A 15 mm water pipe runs sideways from a small valve to a hose connection, and needs a support that holds valve and pipe in line. Take the valve's middle as datum, x along the pipe.

The support lies on a flat air manifold that reaches from x -188 to x 32, and from y -50 to y 30. The manifold has two M5 threads at x 0, y ±22, which also hold the valve. The valve's foot is 28 x 58 mm. At x 212 sits a pipe clamp, 30 x 43 mm, with two M6 screws at y ±13. Valve and clamp both carry the pipe 20 mm above their seats.

Allow for 200 N of hand force at the clamp when someone tightens the hose. It gets wet with spray. Quantity: 30 a year.

Valve and clamp have the same seat height, so one flat bar puts the pipe level without shims. I take 60 x 15 mm aluminium bar, sawn to 262 mm. It runs from x -32 to 230 and is wide enough for the valve's foot.

The clamp hangs 180 mm beyond the manifold's edge. A push of 200 N gives 36 Nm there, or 36,000 / 2,250 = 16 N/mm², and the bar bends about 0.3 mm. The valve's two M5 screws, 32 mm behind that edge, see about 560 N each from a push down and 760 N from a pull up.

Those screws pass through 5.5 mm holes in the bar, so valve and stay share them. The clamp gets two M6 threads through the full 15 mm. The bar is anodised against the wet, with the threads masked.

CAD program (CadQuery, mm):

```python
"""Pipe stay."""

import cadquery as cq


def grid(xs, ys):
    return [(x, y) for x in xs for y in ys]


def both(half, middle=0):
    return (middle - half, middle + half)


def shifted(points, da, db):
    return [(a + da, b + db) for a, b in points]


CLEAR = {4: 4.5, 5: 5.5, 6: 6.6, 8: 9, 10: 11, 12: 13.5}
RINSE_HOLES = grid([0], both(22))
STAY_X = (-32, 230)
STAY_W = 60
STAY_T = 15
PIPE_CLAMP_X = 212
PIPE_CLAMP_HOLES = grid([0], both(13))

stay = (
    cq.Workplane("XY")
    .center(sum(STAY_X) / 2, 0)
    .rect(STAY_X[1] - STAY_X[0], STAY_W)
    .extrude(-STAY_T)
)
stay = (
    stay.cut(
        cq.Workplane("XY")
        .pushPoints(RINSE_HOLES)
        .circle(CLEAR[5] / 2)
        .extrude(-STAY_T)
    )
    .cut(
        cq.Workplane("XY")
        .pushPoints(shifted(PIPE_CLAMP_HOLES, PIPE_CLAMP_X, 0))
        .circle(6 / 2)
        .extrude(-STAY_T)
    )
)

result = stay
```
